A servo motor is bolted to its machine by this end shield, which also carries the front bearing and shaft seal. All distances run back from the mounting face. Angles run anticlockwise from the right, seen from the rear. The machine has a 50 mm pilot bore and four M5 threads on a 70 mm circle. The seal is 35 × 7 mm and starts 1 mm ahead of the face; the bearing is 35 × 11 mm and starts at 7.5 mm. A clamp ring behind the bearing is drawn up by three M2.5 cheese-head screws from the front, with heads 4.5 mm wide and 1.8 mm high on 0.5 mm sealing washers, on a 41 mm circle at 90°, 210° and 330°. It has two 3 mm pegs, 1.2 mm high, on a 39.4 mm circle at 30° and 150°. The housing meets the shield at 13 mm with a 55 mm bore, and four M3 tie screws arrive on a 62 mm circle at 31° and every 90°, reaching 5.5 mm in. The bearing brings 386 N radially and 158 N forward. The joint must keep out splashes. Yearly need: 20,000.

With this many seats and bosses at 20,000 a year, die casting in A380 pays. Outer walls have 1° of draft and the cores of the seats 3°. Faces that locate something are cast with extra stock and then turned: pilot, spigot, seal seat and bearing seat.

A web 1.5 mm thick parts seal and bearing and takes the forward load and the pull of the clamp screws. At about 800 N a screw that is 158 + 3 × 800 = 2,558 N, or 2,558 N / (π × 35 × 1.5) = 15.5 MPa in shear. The bearing's outer ring presses about 1.35 mm in from the wall of its seat, which bends the web at 6 × 2,558 × 1.35 / (π × 35 × 1.5²) = 84 MPa, about half of A380's yield strength of 160 MPa. The hub ends 0.15 mm short of the bearing's rear face, so the clamp ring presses on the bearing and not on the casting.

Pockets between hub and spigot save metal. The ribs between them are 6.5 mm wide where the clamp screws pass and 5 mm at the pegs. Counterbores 2.4 mm deep sink the screw heads below the recess floor with a sealing washer under each. The spigot has a groove 0.8 mm deep for a 1 mm O-ring.

The part in build123d (millimetres):

```python
"""Front shield."""

from math import cos, radians, sin, tan
from build123d import *

FRAME, LOBE, LOBE_R, RELIEF_R = 61, 40, 2, 4
CAST_DRAFT = 1
CORE_DRAFT = 2
SEAT_DRAFT = 3
MOULD_DRAFT = 0.75
CAST_FILLET = 0.8
STOCK = 0.5  # left on the castings for turning
LEAD_IN, EDGE, MOUTH = 0.5, 0.3, 0.1  # chamfers of seats, of small edges and of tapped holes
M2, M2_5, M3, M4 = 2, 2.5, 3, 4
CLEARANCE = {M2: 2.4, M2_5: 2.9, M3: 3.4}
TAP_DRILL = {M2: 1.6, M2_5: 2.05, M3: 2.5, M4: 3.3}
FLANGE_T, FLANGE_R = 6, 4
BOLT_CIRCLE, BOLT_HOLE, BOLT_SINK = 70, 5.5, 7
PILOT_D, PILOT_H = 49.99, 3
RECESS_D, RECESS_X = 47, 1
FRONT_BEARING = (15, 35, 11, 21.4)  # 6202
SEAT_PLAY = 0.01
FRONT_BEARING_X = 7.5
SEAL_X, SEAL_W = -1, 7
HOUSING_X = 13
COLLAR_X = FRONT_BEARING_X + FRONT_BEARING[2]
FRONT_HUB_X = COLLAR_X - 0.15  # short of the bearing, so that the retainer clamps the narrowest ring
FRONT_WEB_D = 29  # between seal and bearing
FRONT_POCKET, FRONT_POCKET_X = (40, 50.6), 4.5  # inner and outer diameter, and floor
RIB_W, BOSS_W, POCKET_CORNER_R = 2, 6.5, 1.6
RETAINER_CIRCLE, RETAINER_ANGLES, RETAINER_SINK_D = 41, (90, 210, 330), 4.8
RETAINER_SINK = 2.4
PEG_CIRCLE = 39.4
PEG_ANGLES = (30, 150)
PEG_HOLE, PEG_DRILLED, PEG_RIB_W = 3.1, 1.5, 5
TIE_CIRCLE = 62
TIE_ANGLE = 31
TIE_THREAD = 6.5
TIE_DRILLED = 8.5
LOBE_CORE_D, LOBE_CORE_DEPTH = 4, 9  # lightens the lobes' corners that carry no screw
FRONT_BORE = 55
SPIGOT_PLAY = 0.03
GROOVE_W = 1.5
GROOVE_DEPTH = 0.8
GROOVE_FROM_FACE = 1.2


def polar(radius, angle):
    return radius * cos(radians(angle)), radius * sin(radians(angle))


def half_section(points):
    """An outline of (diameter, z) points, to be revolved about z."""
    with BuildSketch(Plane.XZ) as outline:
        Polygon(*[(d / 2, z) for d, z in points], align=None)
    return outline.sketch


def frame_section(z, grow=0.0):
    """The cross-shaped section at height z, grown all round."""
    reliefs = LOBE + 2 * RELIEF_R
    with BuildSketch(Plane.XY.offset(z)) as section:
        Rectangle(reliefs, reliefs)
        with GridLocations(reliefs, reliefs, 2, 2):
            Circle(RELIEF_R - grow, mode=Mode.SUBTRACT)
        for turn in (0, 90):
            RectangleRounded(FRAME + 2 * grow, LOBE + 2 * grow, max(LOBE_R + grow, 1), rotation=turn)
    return section.sketch


def shield_pockets(mouth, floor, inner, outer, ribs):
    """The pockets of a shield between hub and spigot, parted by ribs of (angle, width)."""
    with BuildPart() as pockets:
        with BuildSketch(Plane.XY.offset(mouth)) as section:
            Circle(outer / 2)
            Circle(inner / 2, mode=Mode.SUBTRACT)
            for angle, width in ribs:
                Rectangle(outer, width, rotation=angle, align=(Align.MIN, Align.CENTER), mode=Mode.SUBTRACT)
            fillet(section.vertices(), POCKET_CORNER_R)
        extrude(amount=floor - mouth, taper=CORE_DRAFT)
        fillet(pockets.edges().filter_by_position(Axis.Z, floor - 0.01, floor + 0.01), CAST_FILLET)
    return pockets.part


def tapped_hole(size, thread, drilled):
    """A blind tapped hole with a countersunk mouth; it runs from z = 0 toward -z and ends in the drill's point."""
    core = TAP_DRILL[size]
    with BuildPart() as hole:
        revolve(half_section([(0, 0), (size + 2 * MOUTH, 0), (size, -MOUTH), (size, -thread), (core, -thread), (core, -drilled), (0, -drilled - 0.3 * core)]), Axis.Z)
    return hole.part


def drafted_pin(d, z0, z1, draft=MOULD_DRAFT):
    """A core pin of diameter d at z0 that narrows toward z1."""
    with BuildPart() as pin:
        revolve(half_section([(0, z0), (d, z0), (d - 2 * abs(z1 - z0) * tan(radians(draft)), z1), (0, z1)]), Axis.Z)
    return pin.part


def die_core(d, mouth, floor):
    """The core of a round seat in a die casting."""
    with BuildPart() as core:
        add(drafted_pin(d, mouth, floor, SEAT_DRAFT))
        fillet(core.edges().filter_by(GeomType.CIRCLE).sort_by(SortBy.RADIUS)[0], CAST_FILLET)
    return core.part


FRONT_SPIGOT_D = FRONT_BORE - SPIGOT_PLAY
FRONT_SEAT_D = FRONT_BEARING[1] + SEAT_PLAY
FRONT_GROOVE_Z = HOUSING_X + GROOVE_FROM_FACE
OUTSIDE = 2 * FRAME


def front_shield_casting():
    """As it leaves the die, with stock on every face that is turned."""
    with BuildPart() as casting:
        with BuildSketch(Plane.XY.offset(-STOCK)):
            RectangleRounded(FRAME, FRAME, FLANGE_R)
        extrude(amount=FLANGE_T + STOCK, taper=CAST_DRAFT)
        extrude(frame_section(-STOCK), amount=HOUSING_X + 2 * STOCK, taper=CAST_DRAFT)
        for d, root, end in ((PILOT_D, 0, -PILOT_H - STOCK), (FRONT_BORE, HOUSING_X, FRONT_HUB_X + STOCK)):
            add(drafted_pin(d + 2.5 * STOCK, root, end, CORE_DRAFT))
            fillet(casting.edges(Select.NEW).filter_by(GeomType.CIRCLE), CAST_FILLET)
        # recess, and the cores of the seal seat, the bearing seat and the web between them
        seat, web_front, web_rear = FRONT_BEARING[1] - STOCK, SEAL_X + SEAL_W - STOCK, FRONT_BEARING_X + STOCK
        add(die_core(RECESS_D, -PILOT_H - STOCK, RECESS_X), mode=Mode.SUBTRACT)
        add(die_core(seat, RECESS_X, web_front), mode=Mode.SUBTRACT)
        add(die_core(seat, FRONT_HUB_X + STOCK, web_rear), mode=Mode.SUBTRACT)
        add(drafted_pin(FRONT_WEB_D - 2 * STOCK, web_rear, web_front, SEAT_DRAFT), mode=Mode.SUBTRACT)
        # pockets between hub and spigot; the wide ribs carry the retainer's screws and pegs
        ribs = [(a, BOSS_W if a in RETAINER_ANGLES else PEG_RIB_W if a in PEG_ANGLES else RIB_W) for a in range(30, 360, 60)]
        add(shield_pockets(FRONT_HUB_X + STOCK, FRONT_POCKET_X, *FRONT_POCKET, ribs), mode=Mode.SUBTRACT)
        # cored leads for the tie screws, and cores in the lobes' other corners
        with PolarLocations(TIE_CIRCLE / 2, 4, TIE_ANGLE):
            add(drafted_pin(TAP_DRILL[M3], HOUSING_X + STOCK, HOUSING_X - TIE_THREAD - STOCK, CORE_DRAFT), mode=Mode.SUBTRACT)
        with PolarLocations(TIE_CIRCLE / 2, 4, 90 - TIE_ANGLE):
            add(die_core(LOBE_CORE_D, HOUSING_X + STOCK, HOUSING_X - LOBE_CORE_DEPTH), mode=Mode.SUBTRACT)
    return casting.part


with BuildPart() as shield:
    add(front_shield_casting())
    # flange face and pilot
    revolve(half_section([(0, -2 * PILOT_H), (OUTSIDE, -2 * PILOT_H), (OUTSIDE, 0), (PILOT_D, 0), (PILOT_D, EDGE - PILOT_H),
                          (PILOT_D - 2 * EDGE, -PILOT_H), (0, -PILOT_H)]), Axis.Z, mode=Mode.SUBTRACT)
    # joint face, spigot and O-ring groove
    spigot, root = FRONT_SPIGOT_D, FRONT_BORE - 2 * GROOVE_DEPTH
    revolve(half_section([(0, FRONT_HUB_X), (spigot - 2 * LEAD_IN, FRONT_HUB_X), (spigot, FRONT_HUB_X - LEAD_IN), (spigot, FRONT_GROOVE_Z + GROOVE_W),
                          (root, FRONT_GROOVE_Z + GROOVE_W), (root, FRONT_GROOVE_Z), (spigot, FRONT_GROOVE_Z), (spigot, HOUSING_X),
                          (OUTSIDE, HOUSING_X), (OUTSIDE, 2 * FRONT_HUB_X), (0, 2 * FRONT_HUB_X)]), Axis.Z, mode=Mode.SUBTRACT)
    # seal seat, web and bearing seat
    seat = FRONT_SEAT_D
    revolve(half_section([(0, RECESS_X), (seat + 2 * EDGE, RECESS_X), (seat, RECESS_X + EDGE), (seat, SEAL_X + SEAL_W), (FRONT_WEB_D, SEAL_X + SEAL_W),
                          (FRONT_WEB_D, FRONT_BEARING_X), (seat, FRONT_BEARING_X), (seat, FRONT_HUB_X - LEAD_IN),
                          (seat + 2 * LEAD_IN, FRONT_HUB_X), (0, FRONT_HUB_X)]), Axis.Z, mode=Mode.SUBTRACT)
    with Locations(Plane.XY.rotated((180, 0, 0))):
        with PolarLocations(BOLT_CIRCLE / 2, 4, 45):
            CounterSinkHole(BOLT_HOLE / 2, BOLT_SINK / 2, FLANGE_T + 1, 90)
    with Locations(*[Location((*polar(RETAINER_CIRCLE / 2, a), RECESS_X), (180, 0, 0)) for a in RETAINER_ANGLES]):
        CounterBoreHole(CLEARANCE[M2_5] / 2, RETAINER_SINK_D / 2, RETAINER_SINK, FRONT_HUB_X)
    with Locations(*[(*polar(PEG_CIRCLE / 2, a), FRONT_HUB_X) for a in PEG_ANGLES]):
        CounterSinkHole(PEG_HOLE / 2, PEG_HOLE / 2 + 2 * MOUTH, PEG_DRILLED, 90)
    with Locations((0, 0, HOUSING_X)), PolarLocations(TIE_CIRCLE / 2, 4, TIE_ANGLE):
        add(tapped_hole(M3, TIE_THREAD, TIE_DRILLED), mode=Mode.SUBTRACT)

result = shield.part
```
